- Carries the moving end of a cable chain under a lifting plate, which travels 404 mm at 20 mm/s.
- Datum: x 0 is the chain's mounting face, with the chain on the +x side; z 0 is the plate's underside; y is measured from the machine's centreline.
- Plate: 8 mm aluminium, edge at y -155, with M6 threads at x 22.6, y -116 and -143.
- Chain end: 50 mm wide, centred on y -186, with M5 threads at z -149 and -167.
- Cables leave the chain upward, past the plate's edge.
- Load: chain and cables, under 20 N.
- 60 a year.

The chain hangs outside the plate's edge and the threads lie inside it, so the hanger has to step sideways as well as down. A single bend does both if the sheet is wide enough: 6 mm S235, laser cut, bent once.

The vertical web is 110 mm wide, from y -215 to -105. One part of it backs the whole chain end, and the other stands under the plate. Only that second part, 50 mm wide, is bent over as a flange. The rest of the web stops 18 mm below the plate, clear of the bend.

The flange is 40 mm deep, and puts the two M6 screws 27 mm apart. Under 20 N, the 6 mm thickness is far more than strength asks. The web ends at z -179, 12 mm below the lower chain screw.

The part in CadQuery (millimetres):

```python
"""Chain hanger."""

import math
import cadquery as cq

plate_t = 8
post_x = -211.5
chain_y = -186
chain_pitch = 50
chain_bend = 36
chain_z = 697
chain_legs, chain_base, chain_screws = (5, 4), 21.5, (24, 42)  # links in each leg; the end pieces' base and screws
hanger_t, hanger_r = 6, 8
chain_heads = [-90] * chain_legs[0] + [-90 + chain_bend * k for k in range(1, 5)] + [90] * chain_legs[1]
chain_pins = [(post_x + chain_base, chain_z)]
for head in chain_heads:
    chain_pins.append((chain_pins[-1][0] + chain_pitch * math.cos(math.radians(head)), chain_pins[-1][1] + chain_pitch * math.sin(math.radians(head))))
hanger_x, hanger_y, hanger_z, hanger_screws = chain_pins[-1][0] - chain_base, (-215, -105), 659, ((-35, -116), (-35, -143))
frame_z = 846
head_z = frame_z - plate_t
head_y = 155
clear = {4: 4.5, 5: 5.5, 6: 6.6, 8: 9, 10: 11, 12: 13.5}

y0, y1 = hanger_y
bottom, top = hanger_z - head_z, -hanger_t - hanger_r - 4
bend = hanger_t + hanger_r

web = (
    cq.Workplane("XY", origin=(-hanger_t, y0, bottom))
    .box(hanger_t, y1 - y0, top - bottom, centered=False)
    .edges("|X")
    .fillet(5)
)
flange = (
    cq.Workplane("XZ", origin=(0, y1, 0))
    .moveTo(-hanger_t, -30)
    .lineTo(-hanger_t, -bend)
    .tangentArcPoint((hanger_r, 0), relative=False)
    .lineTo(40, 0)
    .lineTo(40, -hanger_t)
    .lineTo(hanger_r, -hanger_t)
    .tangentArcPoint((0, -bend), relative=False)
    .lineTo(0, -30)
    .close()
    .extrude(y1 + head_y)
)
flange_holes = (
    cq.Workplane("XY")
    .pushPoints([(x - hanger_x, y) for x, y in hanger_screws])
    .circle(clear[6] / 2)
    .extrude(-hanger_t)
)
web_holes = (
    cq.Workplane("YZ")
    .pushPoints([(chain_y, chain_pins[-1][1] + z - head_z) for z in chain_screws])
    .circle(clear[5] / 2)
    .extrude(-hanger_t)
)

result = web.union(flange).cut(flange_holes).cut(web_holes)
```
